This is the main part of a 1000 VA transformer's magnetic core. It carries the coil and guides the flux up through it and back down both sides.

- **Coil former:** bore 50.6 x 91.9 mm, height 74.4 mm, and 99.4 mm wide over its flanges. It is wound beforehand and lowered on from above.
- **Yoke:** a straight pack, 150 mm long, 25 mm high and 91 mm deep, closes the top. It is cut from the same sheet.
- **Foot:** a flat steel seat, 144 mm wide and 92 mm deep, under the core.
- **Duty:** 1.31 V per turn at 50 Hz, continuous. Flux density must stay below 1.5 T.

All joints must hold without screws through the coil. We build 10,000 a year and seal the finished core with resin.

A coil lowered from above needs three limbs open at the top, hence an E. The sheets are stamped from M400-50A, stacked to 91 mm and welded across.

The centre limb is 50 mm wide, which leaves 0.6 mm play in the bore. At 95 % iron fill it has 43.2 cm², so 1.31 / (4.44 x 50 x 0.00432) gives 1.37 T. Each outer limb and the back carry half the flux and are 25 mm wide, half the centre limb.

The windows are 25 x 75 mm, 0.6 mm higher than the coil former. Two E sheets punched face to face leave two openings of 25 x 150 mm, exactly two yoke sheets, so the windows aren't scrap.

The limb ends are flat and the yoke butts on them. Two 8 mm holes sit in the lower corners.

The model, in CadQuery:

```python
"""E pack."""

import cadquery as cq

CORE_W, STACK, CORE_HOLE = 150, 91, 8
TONGUE, LIMB, WINDOW = CORE_W / 3, CORE_W / 6, CORE_W / 2

window_x = (TONGUE + LIMB) / 2
hole_x = (CORE_W - LIMB) / 2

pack = (
    cq.Workplane("XZ")
    .moveTo(0, (LIMB + WINDOW) / 2)
    .rect(CORE_W, LIMB + WINDOW)
    .extrude(STACK / 2, both=True)
)

windows = (
    cq.Workplane("XZ")
    .pushPoints([(-window_x, LIMB + WINDOW / 2), (window_x, LIMB + WINDOW / 2)])
    .rect(LIMB, WINDOW)
    .extrude(STACK / 2, both=True)
)

holes = (
    cq.Workplane("XZ")
    .pushPoints([(-hole_x, LIMB / 2), (hole_x, LIMB / 2)])
    .circle(CORE_HOLE / 2)
    .extrude(STACK / 2, both=True)
)

result = pack.cut(windows).cut(holes)
```
